Hinged foot for a short antenna mast on a drone's top deck. Datum: the deck's surface at the foot's centre.
- Deck: four M3 screws, 15 mm from the centre, ahead, behind and to each side. Their heads are 5.7 mm across.
- Mast: ends in a tongue 8 mm thick and 10 mm wide with a round end, bored for an M3 pivot. The pivot runs crosswise, 20 mm above the deck.
- In flight the mast leans back 20 degrees. For packing it folds forward by 85 degrees. It must stop firmly at both ends and stay where it is put, without loose pins.
- The mast weighs about 30 g, centred 115 mm from the pivot. A hard landing at 250 m/s² throws it back with 0.3 N m.
- One per craft, 120 craft a year.

Friction alone should not have to hold the mast through a landing, so the foot itself forms the stops. The pocket for the tongue is cut to the shape it sweeps through 85 degrees, and its two flanks end the travel. At the rear the flank reaches 8 mm above the pivot, which is about 10 mm along the leaning mast, so 0.3 N m presses on its top edge with about 30 N. Wind from ahead pushes the mast onto the same flank.

A pocket like this is simple to print in PA12 powder. It is 8.1 mm wide for the 8 mm tongue, between cheeks of about 3.5 mm. The M3 pivot screw draws them together and gives the drag that holds the mast in between.

The block is 15 mm wide and 18 mm long, so all four deck screws stay clear of it. They pass through a diamond-shaped base 4 mm thick. The block's front top edge is sloped off to let the mast down. There is a window through the block below the pivot.

CAD program (CadQuery, mm):

```python
"""Stub foot."""

import math
import cadquery as cq

M3_CLEAR = 3.4
FORK_PLAY = 0.1
ROOT_BOLT_R = 15
MAST_PIVOT_Z = 20
FOOT_BASE_T = 4
STUB_LEAN = 20
STUB_FOLD = 85
PLUG_TONGUE = 8
PLUG_HALF = 5
STUB_FORK_W = 15
ROOT_BOLTS = [(ROOT_BOLT_R, 0), (0, ROOT_BOLT_R), (-ROOT_BOLT_R, 0), (0, -ROOT_BOLT_R)]


def swing_room(centre, half, first, last, width):
    """The room that a tongue of that half width sweeps between two angles; its flanks are the stops."""
    def out(angle, length):
        return cq.Vector(length * math.cos(math.radians(angle)), length * math.sin(math.radians(angle)))
    a, b = out(first - 90, half), out(last + 90, half)
    return (
        cq.Workplane("YZ", origin=centre)
        .circle(half + 0.3)
        .extrude(width / 2, both=True)
        .polyline([a, a + out(first, 18), out((first + last) / 2, 28), b + out(last, 18), b, (0, 0)])
        .close()
        .extrude(width / 2, both=True)
    )


base = cq.Workplane("XY").polyline(ROOT_BOLTS).close().offset2D(4.5).extrude(FOOT_BASE_T)

fork = (
    cq.Workplane("YZ")
    .polyline([(-9, 0), (9, 0), (9, MAST_PIVOT_Z + 8), (-3, MAST_PIVOT_Z + 8), (-9, MAST_PIVOT_Z + 2)])
    .close()
    .extrude(STUB_FORK_W / 2, both=True)
    .edges("|X")
    .fillet(1.5)
)

room = swing_room(
    (0, 0, MAST_PIVOT_Z), PLUG_HALF, 90 - STUB_LEAN, 90 - STUB_LEAN + STUB_FOLD, PLUG_TONGUE + FORK_PLAY
)
slot = (
    cq.Workplane("XY", origin=(0, 0, FOOT_BASE_T + 1))
    .rect(PLUG_TONGUE + FORK_PLAY, 30)
    .extrude(11.5 - (FOOT_BASE_T + 1))
)
pivot_hole = cq.Workplane("YZ", origin=(0, 0, MAST_PIVOT_Z)).circle(M3_CLEAR / 2).extrude(20, both=True)
root_holes = cq.Workplane("XY").pushPoints(ROOT_BOLTS).circle(M3_CLEAR / 2).extrude(FOOT_BASE_T)

result = base.union(fork).cut(room).cut(slot).cut(pivot_hole).cut(root_holes)
```
